The bell joins a motor's magnet ring to its shaft and to the propeller above. Heights are from its seat on the shaft spacer, up positive.

The shaft is 12 mm, and its head clamps the bell 15 mm up. The propeller sits at that same height, with four M4 screws on a 28 mm circle reaching 10 mm into the bell. The steel magnet ring has a 105 mm outside and a 101 mm bore. Its top edge is at -3 mm, and it is glued on. Magnets fill it to a 97 mm bore from -5 mm down. The stator is 96 mm in diameter, and its coils reach up to -1.5 mm and out to a radius of 46.1 mm.

Torque peaks at 8.5 N m, speed at 3,300 rpm and lift at 190 N. Cooling air comes up through the coils and must get out. Spray drift and dust are normal. Quantity: 600 a year.

The magnets run 0.5 mm from the stator, so the bore and the ring's seat must be concentric. That points to turning, in 6061-T6 for low mass, with black anodising.

A short spigot of 100.94 mm centres the 101 mm ring, and a shoulder stops it at its top edge. The web is 3 mm thick, and its flat underside clears the coils by 1.5 mm.

Eight 22 mm vents on a 37 mm radius let the air out. The spokes between them are 6.3 mm wide at the narrowest. Torque loads each with only 8.5 / 0.037 / 8 = 29 N.

The hub is 15 mm high and tapers from 44 to 38 mm. This gives the four M4 threads their full length. Lift passes from these screws through the hub to the shaft's head, so it doesn't bend the web. Twenty shallow flutes run round the rim.

CAD program (CadQuery, mm):

```python
"""Motor bell. Its seat on the shaft spacer is at z = 71, and z points up."""

import math
import cadquery as cq

BEARING_BORE = 12
BEARING_W = 8
SPACER_L = 12
BEARING_Z = (31, 31 + BEARING_W + SPACER_L)
STATOR_Z = 44
STATOR_H = 22
RING_D = 105
RING_BORE = 101
RING_H = 24
MAGNET_BORE = 97
BELL_Z = BEARING_Z[1] + BEARING_W + SPACER_L
BELL_WEB, BELL_HUB_D, BELL_CONE_D, BELL_TOP, BELL_VENT_R, BELL_VENT_D, BELL_VENTS = 3, 38, 44, 86, 37, 22, 8
BELL_FLUTES, BELL_FLUTE_D, BELL_FLUTE_DEPTH = 20, 3, 0.8
HUB_BOLT_R = 14


def polar(r, degrees):
    return r * math.cos(math.radians(degrees)), r * math.sin(math.radians(degrees))


POST_TOP = STATOR_Z + STATOR_H
RING_TOP = STATOR_Z + RING_H
BELL_OUTSIDE = [(BELL_HUB_D / 2, BELL_TOP), (BELL_CONE_D / 2, BELL_Z + BELL_WEB), (RING_D / 2 - 1.5, BELL_Z + BELL_WEB), (RING_D / 2, BELL_Z + BELL_WEB - 1.5), (RING_D / 2, RING_TOP),
                (RING_BORE / 2 - 0.03, RING_TOP), (RING_BORE / 2 - 0.03, POST_TOP + 0.5), (RING_BORE / 2 - 0.33, POST_TOP + 0.2)]
BELL_INSIDE = [(MAGNET_BORE / 2, POST_TOP + 0.2), (MAGNET_BORE / 2, BELL_Z), (BEARING_BORE / 2, BELL_Z), (BEARING_BORE / 2, BELL_TOP)]
HUB_BOLTS = [polar(HUB_BOLT_R, a) for a in range(45, 360, 90)]
BELL_FLUTE_R = (RING_D + BELL_FLUTE_D) / 2 - BELL_FLUTE_DEPTH

seat = cq.Workplane("XY", origin=(0, 0, BELL_Z))
vents = seat.polarArray(BELL_VENT_R, 0, 360, BELL_VENTS).circle(BELL_VENT_D / 2).extrude(10, both=True)
flutes = seat.polarArray(BELL_FLUTE_R, 180 / BELL_FLUTES, 360, BELL_FLUTES).circle(BELL_FLUTE_D / 2).extrude(10, both=True)
bolts = seat.pushPoints(HUB_BOLTS).circle(4 / 2).extrude(30, both=True)

bell = (
    cq.Workplane("XZ")
    .polyline(BELL_OUTSIDE + BELL_INSIDE)
    .close()
    .revolve(360, (0, 0, 0), (0, 1, 0))
    .cut(vents)
    .cut(flutes)
    .cut(bolts)
)

result = bell
```
